Grinding dust must stay out of the cable rooms in a robot's cast wrist arm. They are closed by a flat 2 mm aluminium cover, and this part seals the joint.

Origin at the bend axis, x along the arm:
- Cover outline: radius 48.5 round the origin, running into straight sides at y = ±36.5 (blend radius 80 at x = 78), and ending at x = 145.
- Rooms open to the joint: one 82 mm in diameter at the origin, one from x = 55 to 132 and y = ±28. A 5 mm channel joins them; another, filled with rubber, leaves through the edge at x = 108 to 120, y = 36.
- Nine M3 screws: at radius 44.4 and 110°, 180° and 250°; at (44, ±34), (94, ±32) and (138, ±26).
- The cover is to sit 0.8 mm above the casting.

Some grease is about. Yearly need: 800.

NBR stands the grease. A 1 mm sheet squeezed to 0.8 mm seals a milled face against a thin cover without much force from M3 screws.

The outline is the cover's own, so the edges show whether it lies right. Each screw has a 3.4 mm hole. Round the large room the land is narrow: at radius 44.4 a hole leaves 1.7 mm of rubber on the casting toward the room, and 2.4 mm to the gasket's outer edge.

Two windows open the rooms: one of 80 mm diameter, one from x = 60 to 128 and y = ±24. Between them a 20 mm bridge stays, which ties the long sides together when the gasket is handled, and covers the narrow channel. The long side runs on over the rubber filling, so the edge is closed there too.

A steel-rule die cuts outline, windows and holes in one stroke, so all keep their places.

CAD program (FreeCAD, mm):

```python
"""Wrist gasket."""

import math
import FreeCAD as App
import Part
from FreeCAD import Vector

GASKET = (1, 0.8)
WRIST_HUB_R = 48
WRIST_HALF = 36
BARREL = (148, 199)
SPOOL_ROOM_D = 82
METRIC = {3: (0.5, 3.4, 5.5, 2.5), 4: (0.7, 4.5, 7, 3), 5: (0.8, 5.5, 8.5, 4), 6: (1, 6.6, 10, 5), 8: (1.25, 9, 13, 6), 10: (1.5, 11, 16, 8), 12: (1.75, 13.5, 18, 10), 14: (2, 15.5, 21, 12)}


def polar(radius, angles):
    return [(radius * math.cos(math.radians(a)), radius * math.sin(math.radians(a))) for a in angles]


def cover_outline(hub_r, half, neck_x, neck_r, end_x, end_r):
    """The face inside a counter-clockwise outline of lines and tangent arcs."""
    # slope of the line that leaves the hub and meets the arm's side at neck_x
    lean = math.pi / 2 - math.atan2(half, neck_x) - math.acos(hub_r / math.hypot(neck_x, half))
    neck_u = neck_x + neck_r * math.tan(lean / 2)
    neck_v = half + neck_r
    end_u = end_x - end_r
    end_v = half - end_r
    diagonal = end_r * math.sqrt(0.5)

    hub = Vector(hub_r * math.sin(lean), -hub_r * math.cos(lean), 0)
    neck = [
        Vector(neck_u - neck_r * math.sin(a), neck_r * math.cos(a) - neck_v, 0)
        for a in (lean, lean / 2, 0)
    ]
    corner = [
        Vector(end_u, -half, 0),
        Vector(end_u + diagonal, -end_v - diagonal, 0),
        Vector(end_x, -end_v, 0),
    ]
    top_corner = [Vector(p.x, -p.y, 0) for p in reversed(corner)]
    top_neck = [Vector(p.x, -p.y, 0) for p in reversed(neck)]
    top_hub = Vector(hub.x, -hub.y, 0)

    curves = [
        Part.LineSegment(hub, neck[0]),
        Part.Arc(*neck),
        Part.LineSegment(neck[2], corner[0]),
        Part.Arc(*corner),
        Part.LineSegment(corner[2], top_corner[0]),
        Part.Arc(*top_corner),
        Part.LineSegment(top_corner[2], top_neck[0]),
        Part.Arc(*top_neck),
        Part.LineSegment(top_neck[2], top_hub),
        Part.Arc(top_hub, Vector(-hub_r, 0, 0), hub),
    ]
    return Part.Face(Part.Wire([c.toShape() for c in curves]))


WRIST_COVER_SPOTS = polar(44.4, (110, 180, 250)) + [(x, side * z) for x, z in ((44, 34), (94, 32), (138, 26)) for side in (-1, 1)]
WRIST_STEP = BARREL[0] - 3
thickness = GASKET[0]

outline = cover_outline(WRIST_HUB_R + 0.5, WRIST_HALF + 0.5, 78, 80, WRIST_STEP, 4)
gasket = outline.extrude(Vector(0, 0, thickness))

window = Part.makeBox(128 - 60, 48, thickness, Vector(60, -24, 0))
upright = [e for e in window.Edges if e.BoundBox.ZLength > thickness / 2]
window = window.makeFillet(8, upright)

windows = [Part.makeCylinder((SPOOL_ROOM_D - 2) / 2, thickness), window]
windows += [Part.makeCylinder(METRIC[3][1] / 2, thickness, Vector(x, y, 0)) for x, y in WRIST_COVER_SPOTS]

result = gasket.cut(windows)
Part.show(result)
```
